Two cameras on a quadcopter share a small platform that floats on rubber, away from motor vibration. This is its plate. Datum: axis of the middle rear damper, x right, y forward, in mm.

- Five rubber dampers, with necks 6 mm thick and 2 mm long, and 8 mm heads, at (0, 0), (±22, 0) and (±22, 16.5).
- On top, a hinge for a 30 g action camera; underneath, two posts for a flight camera. Both share M2 screws at (±12.5, 15).
- The flight camera is 19 mm wide and centred. As it tilts, its top rear edge passes through the plate's level, as far back as y = 17.5.
- The screws and dampers must hold in a 40 g bump, 12 N from the action camera.
- Light and cheap; 5,000 a year.

A flat part with a few holes is best routed from sheet, and phenolic laminate is light and cheap enough. At 2 mm it is thick enough to seat the damper necks.

The damper holes are 5.8 mm, slightly under the necks, so the rubber sits without play. They are chamfered 0.3 mm on both sides, because the heads are pulled through them. A lobe of 4.5 mm radius round each hole leaves 1.6 mm of rim, and the rest of the outline is drawn in between the lobes to save mass.

A notch 20 mm wide opens the front edge, from y = 14.5 forward. It gives the flight camera 0.5 mm on each side and 3 mm behind its swinging edge. The two screw holes lie outside the notch, so one pair of screws clamps the hinge above and the posts below.

CAD program (CadQuery, mm):

```python
"""Camera plate. The origin is 11 mm behind the middle rear damper's axis, at the plate's underside; z is up."""

import math

import cadquery as cq

M2_CLEAR = 2.2
SHORT_POST_X, SHORT_POST_Y = 12.5, 26
DAMPER_X, DAMPER_REAR_Y, DAMPER_FRONT_Y = 22, 11, 27.5
DAMPER_SEAT_D = 5.8  # squeezes a damper's neck; chamfered on both sides
SHORT_POSTS = [(-SHORT_POST_X, SHORT_POST_Y), (SHORT_POST_X, SHORT_POST_Y)]
DAMPERS = [(x, DAMPER_REAR_Y) for x in (-DAMPER_X, 0, DAMPER_X)] + [(x, DAMPER_FRONT_Y) for x in (-DAMPER_X, DAMPER_X)]
CAMERA_PLATE_T = 2
EDGE_BREAK = 0.3
OUTLINE_R = 2
CAMERA_PLATE_X, CAMERA_PLATE_Y = 24.3, (14, 30.3)
CAMERA_LOBE_R, CAMERA_BLEND = 4.5, 3
CAMERA_NOTCH_X, CAMERA_NOTCH_Y = 10, 25.5  # the flight camera's top edge swings through this notch
NEAR = 0.01


def camera_plate_blank():
    rear, front = CAMERA_PLATE_Y
    # where the lobes meet the plate's straight edges, from the lobes' centres
    rear_dx = math.sqrt(CAMERA_LOBE_R**2 - (rear - DAMPER_REAR_Y) ** 2)
    side_dy = math.sqrt(CAMERA_LOBE_R**2 - (CAMERA_PLATE_X - DAMPER_X) ** 2)
    front_dx = math.sqrt(CAMERA_LOBE_R**2 - (front - DAMPER_FRONT_Y) ** 2)
    lobe_rear, lobe_front = DAMPER_REAR_Y - CAMERA_LOBE_R, DAMPER_FRONT_Y + CAMERA_LOBE_R

    blank = (
        cq.Workplane("XY")
        .moveTo(-rear_dx, rear)
        .threePointArc((0, lobe_rear), (rear_dx, rear))
        .lineTo(DAMPER_X - rear_dx, rear)
        .threePointArc((DAMPER_X, lobe_rear), (CAMERA_PLATE_X, DAMPER_REAR_Y + side_dy))
        .lineTo(CAMERA_PLATE_X, DAMPER_FRONT_Y - side_dy)
        .threePointArc((DAMPER_X, lobe_front), (DAMPER_X - front_dx, front))
        .lineTo(-DAMPER_X + front_dx, front)
        .threePointArc((-DAMPER_X, lobe_front), (-CAMERA_PLATE_X, DAMPER_FRONT_Y - side_dy))
        .lineTo(-CAMERA_PLATE_X, DAMPER_REAR_Y + side_dy)
        .threePointArc((-DAMPER_X, lobe_rear), (-DAMPER_X + rear_dx, rear))
        .close()
        .extrude(CAMERA_PLATE_T)
        .edges("|Z")
        .fillet(CAMERA_BLEND)
    )
    notch = (
        cq.Workplane("XY")
        .box(2 * CAMERA_NOTCH_X, CAMERA_PLATE_Y[1], CAMERA_PLATE_T, centered=(True, False, False))
        .translate((0, CAMERA_NOTCH_Y, 0))
    )
    return (
        blank.cut(notch)
        .edges("|Z")
        .filter(lambda edge: abs(abs(edge.Center().x) - CAMERA_NOTCH_X) < NEAR)
        .fillet(OUTLINE_R)
    )


plate = (
    camera_plate_blank()
    .faces(">Z")
    .workplane(origin=(0, 0, 0))
    .pushPoints(DAMPERS)
    .hole(DAMPER_SEAT_D)
    .faces("|Z")
    .edges()
    .chamfer(EDGE_BREAK)
    .faces(">Z")
    .workplane(origin=(0, 0, 0))
    .pushPoints(SHORT_POSTS)
    .hole(M2_CLEAR)
)

result = plate
```
